- Steering head of a walk-behind machine: the rear wheels' kingpin turns in it, and the chassis rests on the kingpin through it.
- Datum: upper face of a ring load cell (62 mm across, 20 high) that carries this part. Heights are from there, up positive.
- The cell must be centred. Its 10 mm cable gland points forward, 8 mm below the datum, and reaches 44 mm from the axis.
- Kingpin: 40 mm, turning 90 degrees each way, in two bushes of 44 mm outside diameter and 30 length. A shaft seal, 50 x 7 mm, goes outside each.
- Two chassis plates, 10 mm thick, hold it: undersides at -2 and 196.
- The steering arm's hub turns above, its underside at 237.
- Loads: 4 kN down; 2 kN sideways at the tyres, 464 mm below the datum.
- Rain and splashed grit. 120 a year.

The bushes should stand as far apart as the room allows, because the side load acts far below them. I make the tube 244 mm long, from -8 to 236, which leaves 1 mm under the steering hub. The bush centres are then 192 mm apart. Two kN at the floor puts about 7 kN on the lower bush, or 6 MPa.

It is turned from hollow bar in S355, 75 mm outside, and welded into both plates. From below, the bore has a 62 mm recess 8 mm deep for the cell, a 50 mm seal seat, a 44 mm bush seat, 42 mm clearance, then bush and seal seats again. The recess centres the cell and still leaves a 6.5 mm wall.

A slot 12 mm wide, open at the lower end, lets the gland in, so the cell goes in with its cable already on. The seats are bored after welding, because welding would pull them out of line.

The model, in FreeCAD:

```python
"""Head tube. z = 0 is its lower end, 8 mm below the datum, and -x points forward; HEAD_Z alone counts from the floor. Each end takes a bush and a seal. The load cell lies in the lower mouth, with its gland in an open slot."""

import FreeCAD as App
import Part
from FreeCAD import Vector

SLIDE_BORE = 42
SLIDE_BUSH = (44, 30)
HEAD_Z = (456, 700)
HEAD_D = 75
HEAD_SEAL = (50, 7)
CELL = (62, 20)
CELL_SEAT = 8
CELL_SLOT = 12


def bored(start, *steps, lead=0.5):
    """A through bore from z = start upward in (diameter, length) steps, with a lead-in at both mouths."""
    first, last = steps[0][0] / 2, steps[-1][0] / 2
    shapes, z = [Part.makeCone(first + lead, first, lead, Vector(0, 0, start))], start
    for d, length in steps:
        shapes.append(Part.makeCylinder(d / 2, length, Vector(0, 0, z)))
        z += length
    shapes.append(Part.makeCone(last, last + lead, lead, Vector(0, 0, z - lead)))
    return shapes[0].multiFuse(shapes[1:])


length = HEAD_Z[1] - HEAD_Z[0]
part = Part.makeCylinder(HEAD_D / 2, length)
part = part.makeChamfer(1, [e for e in part.Edges if isinstance(e.Curve, Part.Circle)])
part = part.cut(bored(0, (CELL[0], CELL_SEAT), HEAD_SEAL, SLIDE_BUSH, (SLIDE_BORE, length - CELL_SEAT - 2 * (HEAD_SEAL[1] + SLIDE_BUSH[1])), SLIDE_BUSH, HEAD_SEAL))
# the slot runs out past the wall
part = part.cut(Part.makeBox(HEAD_D / 2 + 1, CELL_SLOT, CELL_SEAT, Vector(-HEAD_D / 2 - 1, -CELL_SLOT / 2, 0)))

result = part.removeSplitter()
Part.show(result)
```
